- Carries motion from a toy motor's pinion to the first reduction gear, on a fixed 2 mm steel spindle.
- Motor pinion: 10 metal teeth, module 0.4, profile shift +0.4, 8 mm away, from -7.1 to -4.9 mm.
- Reduction gear: 40 acetal teeth, module 0.4, profile shift +0.4, 14 mm away, from -8.9 to -6.7 mm.
- The spindle's boss ends at -9.1 mm, and the motor's plate begins at -4.5 mm. Heights are from the case's parting plane.
- Speed: 2720 rpm unloaded.
- Torque: 0.011 N m, and 0.031 N m stalled.
- Greased once, for life, at room humidity; quiet running matters.
- Needed: 100,000 a year.

The two mates lie at different heights, so one set of teeth has to span both. I make the face 3.8 mm wide, from -8.9 to -5.1 mm: it meets the reduction gear over 2.2 mm and the motor pinion over 2 mm. The centre distances of 8 and 14 mm give 30 teeth.

This is the fastest plastic wheel beside the motor, so I choose nylon, which damps noise and runs well on both metal and acetal. At stall the teeth carry 0.031 / 0.006 = 5 N, about 22 MPa on the 2 mm face, which nylon bears.

Nylon swells, though, and at module 0.4 that would eat the clearance. The whole toothing is therefore moulded 0.7% small and grows to size in room air.

A 4 mm hub rises to -4.7 mm, so the wheel floats 0.2 mm below the plate and 0.2 mm above the boss while its teeth stay clear of the plate. The bore is 2.1 mm, with a lead-in from below.

The part in FreeCAD (millimetres):

```python
"""First idler."""

import FreeCAD as App
import Part
from FreeCAD import Vector
from math import acos, cos, degrees, pi, radians, sin, tan

NYLON = 0.993  # nylon swells in room air: the teeth are moulded smaller, and conditioned to size
PRESSURE_ANGLE = 20
ROOT_ROUND = 0.3  # in modules
LEAD_IN = 0.3
MESHES = [(0.9, 20, 13, 15.1), (0.9, 13, 10, 10.9), (0.7, 20, 10, 10.75), (0.6, 27, 9, 10.8), (0.4, 40, 30, 14), (0.4, 30, 10, 8)]
SHIFTS = {9: 0.3, 10: 0.4, 13: 0.3, 20: 0, 27: -0.3, 30: -0.4, 32: -0.4, 40: 0.4}  # profile shift by number of teeth
SERVO_ADDENDUM = 0.95
SERVO_DEDENDUM = 1.2
SERVO_THINNING = 0.08
FIRST_PLANE = (-8.9, -6.7)
PINION_PLANE = (-7.1, -4.9)
SPINDLE_BORE = 2.1
SPINDLE_BOSS_D = 4
GEAR_FLOAT = 0.2
CAN_FROM = -3
PLATE_THICKNESS = 1.5


def polar(radius, angle):
    return Vector(radius * cos(radians(angle)), radius * sin(radians(angle)), 0)


def toothed(teeth, module, thinning, addendum, dedendum, shift):
    """The outline of an involute gear with a tooth on +x. Below the base circle the flank runs toward the centre; the roots are fully rounded."""
    pitch_r = module * teeth / 2
    base_r = pitch_r * cos(radians(PRESSURE_ANGLE))
    root_r, tip_r = pitch_r + (shift - dedendum) * module, pitch_r + (shift + addendum) * module
    round_r = root_r + ROOT_ROUND * module
    start_r = max(base_r, round_r)

    def half_angle(r):
        roll = [tan(a) - a for a in (radians(PRESSURE_ANGLE), acos(min(base_r / r, 1)))]
        return degrees((pi / 2 + 2 * shift * tan(radians(PRESSURE_ANGLE)) - thinning) / teeth + roll[0] - roll[1])

    flank = [(r, half_angle(r)) for r in (start_r, (start_r + tip_r) / 2, tip_r)]
    root, step = half_angle(start_r), 360 / teeth
    edges = []
    for n in range(teeth):
        middle = n * step
        rising = [polar(r, middle - a) for r, a in flank]
        falling = [polar(r, middle + a) for r, a in reversed(flank)]
        if start_r > round_r:
            edges.append(Part.LineSegment(polar(round_r, middle - root), rising[0]).toShape())
        edges.append(Part.Arc(*rising).toShape())
        edges.append(Part.LineSegment(rising[-1], falling[0]).toShape())
        edges.append(Part.Arc(*falling).toShape())
        if start_r > round_r:
            edges.append(Part.LineSegment(falling[-1], polar(round_r, middle + root)).toShape())
        edges.append(Part.Arc(polar(round_r, middle + root), polar(root_r, middle + step / 2), polar(round_r, middle + step - root)).toShape())
    return Part.Face(Part.Wire(edges))


PLATE_FROM = CAN_FROM - PLATE_THICKNESS


def lead_in(diameter, mouth):
    """The chamfer at the mouth of a hole that runs up from that height."""
    height = 1.5 * LEAD_IN
    radius = diameter / 2 + LEAD_IN
    return Part.makeCone(radius, radius - height, height, Vector(0, 0, mouth))


def servo_teeth(teeth, module, plane):
    """A wheel's teeth between two heights."""
    outline = toothed(teeth, module, SERVO_THINNING, SERVO_ADDENDUM, SERVO_DEDENDUM, SHIFTS[teeth])
    outline.translate(Vector(0, 0, plane[0]))
    return outline.extrude(Vector(0, 0, plane[1] - plane[0]))


def toothing(mesh, fast, plane, size=1):
    """The teeth of the slower (0) or faster (1) wheel of a mesh."""
    return servo_teeth(mesh[1 + fast], size * mesh[0], plane)


def hub(diameter, low, high):
    return Part.makeCylinder(diameter / 2, high - low, Vector(0, 0, low))


def spindle_bore(low, high):
    """A straight bore with a lead-in at the end that meets the spindle first."""
    bore = Part.makeCylinder(SPINDLE_BORE / 2, high - low + 2, Vector(0, 0, low - 1))
    return [bore, lead_in(SPINDLE_BORE, low)]


part = toothing(MESHES[5], 0, (FIRST_PLANE[0], PINION_PLANE[1] - GEAR_FLOAT), size=NYLON)
part = part.fuse(hub(SPINDLE_BOSS_D, FIRST_PLANE[0], PLATE_FROM - GEAR_FLOAT)).removeSplitter()
for tool in spindle_bore(FIRST_PLANE[0], PLATE_FROM - GEAR_FLOAT):
    part = part.cut(tool)

result = part.removeSplitter()
Part.show(result)
```
